In a vacuum oven's electrics bay, four posts stand between the floor pan and the deck, and carry the hot box.
- Datum: on the pan's floor, at the axis of the oven's foot under a rear post; x toward the oven's nearer side, z up. The front pair has no foot below it, but should be the same piece.
- The deck's underside is at z 146.6. An M4 screw comes down through it at x 12.
- The M6 foot screws in from below, and its stem reaches z 18.8.
- The oven may rock on two opposite posts: (45 + 42) kg x 9.81 / 2 = 427 N each, straight down.
- Room: the pan's side flange is at x 23. Other parts begin 15.7 from the axis, to front and rear. Beside the rear posts, the ends of the skin's screws reach in to x 19 at z 136.3.
- 1600 a year.

A post has to pass 427 N straight down, and give threads to a deck screw above and a foot below. A channel folded from 1.2 mm DC01 steel does all three. It is laser cut, spot welded to the pan and powder coated with it.

The web is 30 wide, which fits the 31.4 available. Tabs at top and bottom turn outward by 31.5. The lower one has a hole for an M6 clinch nut on the foot's axis, and the upper one a hole for an M4 nut 12 further out.

The tabs alone would pass the load through their bends. So the two flanges run on past the bends, and their ends stand on the floor and meet the deck. There, 427 / (2 x 23 x 1.2) = 8 MPa. The flanges stop at x 14, 5 short of the skin's screws.

The channel is symmetrical from front to rear, so one piece, turned round, fits all four places.

The model, in OpenSCAD:

```openscad
// Post. Takes a corner of the deck down to the base; the rear ones hold a foot's nut. About the foot of its web, which faces inward.

$fn = 96;

CLINCH_HOLE_4 = 5.4;
CLINCH_HOLE_6 = 8.7;
FOOT_H = 10;
FOOT_X = 186;
CHASSIS_T = 1.2;
DECK_Z = 159;
FLOOR_Z = FOOT_H + CHASSIS_T;
BAY_TOP = DECK_Z - CHASSIS_T;
POST_X = 174;
POST_W = 30;
POST_FLANGE = 26;
POST_TAB = 31.5;
HOOP_W = 277;
JACKET = HOOP_W + 1;
WOOL_T = 50;
LINER_X = JACKET / 2 + WOOL_T;
LINER_FIX_OUT = 9;
LINER_FIX_X = LINER_X + LINER_FIX_OUT;

t = CHASSIS_T;
high = BAY_TOP - FLOOR_Z;
edge = POST_W / 2;
eps = 0.01;

// Rectangle from x = 0, centred on y, with its two corners at x = 0 rounded.
module rounded_back(length, width, r) {
    hull() {
        for (side = [-1, 1])
            translate([r, side * (width / 2 - r)]) circle(r);
        translate([r, -width / 2]) square([length - r, width]);
    }
}

// Section of a folded sheet: a channel open towards +x, with inside radius t.
module bent(length, width) {
    difference() {
        rounded_back(length, width, 2 * t);
        translate([t, 0]) rounded_back(length, width - 2 * t, t);
    }
}

difference() {
    union() {
        // web with the tabs at floor and deck
        translate([0, 0, high / 2])
            rotate([90, 0, 0])
                linear_extrude(2 * (edge - 2 * t), center = true)
                    bent(POST_TAB, high);

        // web with the side flanges
        translate([0, 0, 2 * t])
            linear_extrude(high - 4 * t)
                bent(POST_FLANGE, POST_W);

        // the flanges run on past the bends, and bear on floor and deck
        linear_extrude(high)
            intersection() {
                bent(POST_FLANGE, POST_W);
                translate([2.5 * t, -POST_W]) square([POST_FLANGE, 2 * POST_W]);
            }
    }

    translate([FOOT_X - POST_X, 0, -eps])
        cylinder(d = CLINCH_HOLE_6, h = t + 2 * eps);
    translate([LINER_FIX_X - POST_X, 0, high - t - eps])
        cylinder(d = CLINCH_HOLE_4, h = t + 2 * eps);
}
```
